This plate tops the front of a robot vacuum, carries the controls and holds the lid's hinge pins. Datum: body centre on the floor, nose −y.
- Deck below: z 76, screw holes at (±93.5, −57) and (±45, −124). Top face at z 84. Outline: radius 145, blending into a 19 mm radius at y −141.
- Lid: its edge is at y −45, and at −52.1 beyond x ±102.6. It turns on 2 mm steel pins, knurled where the plate holds them, at y −49.5, z 81.5, which carry up to 60 N each.
- Lens: 129 × 65 × 1.2, centred at y −81, flush; its ends are 37, centred at y −76.
- Keys: 22.5 × 28 in the middle, one more each side at x 20–41, tapering outward from 29 to 13.5; all are centred at y −81. Their bar is screwed on at (±16, −55.5), top z 76.5.
- Display board: top z 69.5, holes at (±47, −65) and (±47, −100). Its lamps shine up through the plate at (±53, −73) and (±53, −83).
- Eight-sided dome, corner radius 16.5, at y −141, screwed on at x ±10, over a 6 mm light rod with a 17 × 1.2 flange.

30,000 a year.

Everything hangs from one PC-ABS moulding, so keys, lens, board and dome line up with each other before the plate meets the deck. It is a shallow cap with a 2.5 mm top and a 2 mm rim.

The hinge decides the rear corners. Each pin sits 7.4 mm deep in a lug 10 mm long, with a hole of 1.98 mm for a light press. At 60 N the mean pressure is 60 ÷ (2 × 7.4) = 4 MPa, but the pin is loaded outside the lug, so the hole's mouth sees several times that; this is to be tested. Ribs run forward from the lugs past the nearest screw bosses. Two core pins in the mould form the holes. The corners step back and are bevelled, so the lid's ears can swing under.

The lens lies in a recess 1.2 mm deep with 0.15 mm round it. Keys have 0.5 mm all round. The dome sits 0.5 mm deep and traps the rod's flange in a pocket below it. Between this pocket, 17.2 mm wide, and each dome screw's 2.5 mm hole a wall would be only 10 − 1.25 − 8.6 = 0.15 mm thick, too thin to mould, so a slot 2.5 mm wide and as deep as the pocket joins the two. The dome's screw bosses still bear on the plate beside the slot and outside it. Bosses of different lengths reach down to deck, key bar and display board, so every screw goes in from below.

The model, in CadQuery:

```python
"""Front plate."""

import math
import cadquery as cq

WALL = 2.5
RIB = 2
DRAFT = 0.6
SMALL = 2.2  # thread-forming screws
BOSS = 4.8
BODY_R = 170
TOP = 84
DECK = 76  # under the front plate and the lid
PLATE_R, NOSE_R, NOSE_BLEND = 145, 19, 12
SEAM_Y, EAR_X, EAR_Y, LID_GAP = -45, 102.6, -52.1, 0.7
HINGE_Y = -49.5
HINGE_Z = 81.5
KNUCKLE = 14
HINGE_PIN = 22
LENS_X, LENS_SIDE_Y, LENS_MID_Y, LENS_T = 64.5, (-57.7, -94.5), (-48.5, -113.3), 1.2
KEY_Y = -81
KEY_W = 22.5
KEY_L = 28
SIDE_KEY_X, SIDE_KEY_END = (20.4, 40.6), 13.5
KEY_BASE = 74.5
KEY_SCREWS = [(16, -55.5)]
PLATE_SCREWS = [(93.5, -57), (45, -124)]
DOME_Y, DOME_SIDES, DOME_RINGS = -141, 8, [(16.5, 0), (16.1, 8.5), (8.8, 13)]  # radius and height of each ring of corners
DOME_Z, DOME_PAD_Z, DOME_SCREWS = TOP - 0.5, TOP - 3, [(10, 0)]
LIGHT_GUIDE_D = 6
LIGHT_FLANGE_D = 17
LIGHT_FLANGE_T = 1.2
PIN_D = 2
LIGHT_PRESS = 0.02
BOARD_T = 1.6
DISPLAY_Z = 67.9
DISPLAY_HOLES = [(47, -65), (47, -100)]
LAMPS = [(53, -73), (53, -83)]
SIDES = (1, -1)


def tan(angle):
    return math.tan(math.radians(angle))


def both(points):
    """The points and their mirror images on the other side."""
    return [(side * x, y) for side in SIDES for x, y in points]


def turn(profile, points, plane="XY"):
    """Revolves a profile of (radius, z) at each point."""
    tool = cq.Workplane("XZ").polyline(profile).close().revolve(360, (0, 0), (0, 1)).val()
    return cq.Workplane(plane).pushPoints(points).eachpoint(lambda loc: tool.moved(loc), True)


def pegs(points, diameter, z0, z1):
    """Round bosses from z0 to z1, where they have narrowed to the diameter."""
    root = diameter / 2 + abs(z1 - z0) * tan(DRAFT)
    return turn([(0, z0), (root, z0), (diameter / 2, z1), (0, z1)], points)


def sockets(points, diameter, mouth, bottom, lean=0, lead=0.3, plane="XY"):
    """Holes with a lead-in chamfer; the diameter holds at the mouth."""
    r, way = diameter / 2, math.copysign(1, bottom - mouth)
    profile = [
        (0, mouth),
        (r + lead, mouth),
        (r, mouth + way * lead),
        (r - abs(bottom - mouth) * tan(lean), bottom),
        (0, bottom),
    ]
    return turn(profile, points, plane)


def pilots(points, screw, mouth, bottom):
    """Cored pilot holes for thread-forming screws."""
    depth = math.copysign(min(abs(bottom - mouth), 5 * screw), bottom - mouth)
    return sockets(points, 0.8 * screw, mouth, mouth + depth, DRAFT)


def discs(points, diameter, z0, z1):
    return cq.Workplane(origin=(0, 0, z0)).pushPoints(points).circle(diameter / 2).extrude(z1 - z0)


def loft(lower, upper):
    return cq.Workplane(obj=cq.Solid.makeLoft([lower, upper], True))


def rib(x, y0, y1, z0, z1):
    """A straight rib with round ends, leaning in by the draft."""

    def track(radius, z):
        return (
            cq.Workplane(origin=(x, (y0 + y1) / 2, z))
            .slot2D(abs(y1 - y0) + 2 * radius, 2 * radius, 90)
            .val()
        )

    return loft(track(0.8, z0), track(0.8 - abs(z1 - z0) * tan(DRAFT), z1))


def plate_outline(grow, z):
    """The raised top, with the nose that carries the dome."""
    from_middle, from_dome = PLATE_R + NOSE_BLEND, NOSE_R + NOSE_BLEND
    y = (from_middle**2 - from_dome**2 + DOME_Y**2) / (2 * DOME_Y)
    dome = cq.Vector(0, DOME_Y, 0)
    blends = [cq.Vector(side * math.sqrt(from_middle**2 - y**2), y, 0) for side in SIDES]
    on_rim = [centre * ((PLATE_R + grow) / from_middle) for centre in blends]
    on_nose = [dome + (centre - dome) * ((NOSE_R + grow) / from_dome) for centre in blends]
    middles = [
        centre + (rim + tip - centre * 2).normalized() * (NOSE_BLEND - grow)
        for centre, rim, tip in zip(blends, on_rim, on_nose)
    ]
    return (
        cq.Workplane(origin=(0, 0, z))
        .moveTo(on_rim[0].x, on_rim[0].y)
        .threePointArc((0, PLATE_R + grow), on_rim[1])
        .threePointArc(middles[1], on_nose[1])
        .threePointArc((0, DOME_Y - NOSE_R - grow), on_nose[0])
        .threePointArc(middles[0], on_rim[0])
        .close()
        .val()
    )


def plate_body(grow, z0, z1):
    """The plate's outline from z0 to z1, leaning in by the draft."""
    return loft(plate_outline(grow, z0), plate_outline(grow - (z1 - z0) * tan(DRAFT), z1))


def lens(grow, z0, z1):
    (rear, front), (rear_mid, front_mid), x = LENS_SIDE_Y, LENS_MID_Y, LENS_X + grow
    return (
        cq.Workplane(origin=(0, 0, z0))
        .moveTo(x, rear + grow)
        .threePointArc((0, rear_mid + grow), (-x, rear + grow))
        .lineTo(-x, front - grow)
        .threePointArc((0, front_mid - grow), (x, front - grow))
        .close()
        .extrude(z1 - z0)
        .edges("|Z")
        .fillet(2.5)
    )


def keys(grow, z0, z1):
    """The middle key and the two that taper outward."""
    inner, outer = SIDE_KEY_X[0] - grow, SIDE_KEY_X[1] + grow
    long, short = KEY_L / 2 + 0.6 + 1.4 * grow, SIDE_KEY_END / 2 + 0.7 * grow
    radius = max(2 + grow, 0.7)
    shapes = [
        cq.Workplane(origin=(0, KEY_Y, z0))
        .rect(KEY_W + 2 * grow, KEY_L + 2 * grow)
        .extrude(z1 - z0)
    ]
    for s in SIDES:
        shapes.append(
            cq.Workplane(origin=(0, KEY_Y, z0))
            .polyline([(s * inner, -long), (s * outer, -short), (s * outer, short), (s * inner, long)])
            .close()
            .extrude(z1 - z0)
        )
    return [shape.edges("|Z").fillet(radius) for shape in shapes]


def dome_seat(diameter, width, z0, z1):
    """A disc under the dome, with a strip that takes in its screws."""
    disc = discs([(0, DOME_Y)], diameter, z0, z1)
    strip = (
        cq.Workplane(origin=(0, DOME_Y, z0))
        .slot2D(2 * DOME_SCREWS[0][0] + width, width)
        .extrude(z1 - z0)
    )
    return disc.union(strip)


under, edge_y, edge_x, ear_y = TOP - WALL, SEAM_Y - LID_GAP - 0.1, EAR_X - 0.6, EAR_Y - LID_GAP

plate = plate_body(0, DECK, TOP).faces(">Z").edges().fillet(0.8)
plate = plate.cut(plate_body(-RIB, DECK, under))
plate = plate.cut(
    cq.Workplane("YZ")
    .polyline([(edge_y, DECK), (edge_y, TOP - 0.5), (edge_y - 0.5, TOP), (BODY_R, TOP), (BODY_R, DECK)])
    .close()
    .extrude(BODY_R, both=True)
)

# The corners give way to the lid's ears, and are bevelled where these swing under
relief = [
    (ear_y - 0.5, TOP),
    (ear_y, TOP - 0.5),
    (ear_y - 1, under),
    (ear_y - 1.2, DECK),
    (edge_y, DECK),
    (edge_y, TOP),
]
for side in SIDES:
    plate = plate.cut(
        cq.Workplane("YZ", origin=(side * edge_x, 0, 0))
        .polyline(relief)
        .close()
        .extrude(side * (BODY_R - edge_x))
    )

# Hinge lugs, rear rib and bosses
plate = plate.union(
    cq.Workplane(origin=(0, 0, under))
    .pushPoints(both([(edge_x - 5, HINGE_Y)]))
    .rect(10, 5.2)
    .extrude(DECK - under, taper=DRAFT)
)
plate = plate.union(
    cq.Workplane(origin=(0, edge_y - 1.5, under))
    .rect(2 * edge_x - 18, 1.5)
    .extrude(DECK - under, taper=DRAFT)
)
for side in SIDES:
    for x in (PLATE_SCREWS[0][0], edge_x - 1.2):
        plate = plate.union(rib(side * x, HINGE_Y, PLATE_SCREWS[0][1] - 12, under, DECK))
plate = (
    plate.union(pegs(both(PLATE_SCREWS), BOSS, under, DECK))
    .union(pegs(both(KEY_SCREWS), BOSS, under, KEY_BASE + RIB))
    .union(pegs(both(DISPLAY_HOLES), BOSS, under, DISPLAY_Z + BOARD_T))
    .cut(pilots(both(PLATE_SCREWS), SMALL, DECK, under + 0.7))
    .cut(pilots(both(KEY_SCREWS), SMALL, KEY_BASE + RIB, under + 0.1))
    .cut(pilots(both(DISPLAY_HOLES), SMALL, DISPLAY_Z + BOARD_T, under))
)
for side in SIDES:
    plate = plate.cut(
        sockets(
            [(HINGE_Y, HINGE_Z)],
            PIN_D - LIGHT_PRESS,
            side * edge_x,
            side * (EAR_X + KNUCKLE - HINGE_PIN),
            plane="YZ",
        )
    )

# Seats of lens and dome
plate = plate.union(dome_seat(LIGHT_FLANGE_D + 2, 6, under, DOME_PAD_Z))
plate = plate.cut(lens(0.15, TOP, TOP - LENS_T))
plate = plate.cut(
    cq.Workplane(origin=(0, DOME_Y, TOP))
    .polygon(DOME_SIDES, 2 * (DOME_RINGS[0][0] + 0.15))
    .extrude(DOME_Z - TOP)
)
# The flange's pocket runs out into the dome's screw holes, as a wall between them would be too thin to mould
plate = plate.cut(dome_seat(LIGHT_FLANGE_D + 0.2, SMALL + 0.3, DOME_Z, DOME_Z - LIGHT_FLANGE_T))
for key in keys(0.5, TOP, DOME_PAD_Z):
    plate = plate.cut(key)
plate = (
    plate.cut(discs(both(LAMPS), 5, TOP, DOME_PAD_Z))
    .cut(discs([(0, DOME_Y)], LIGHT_GUIDE_D + 0.4, TOP, DOME_PAD_Z))
    .cut(discs([(x, DOME_Y + y) for x, y in both(DOME_SCREWS)], SMALL + 0.3, TOP, DOME_PAD_Z))
)

result = plate
```
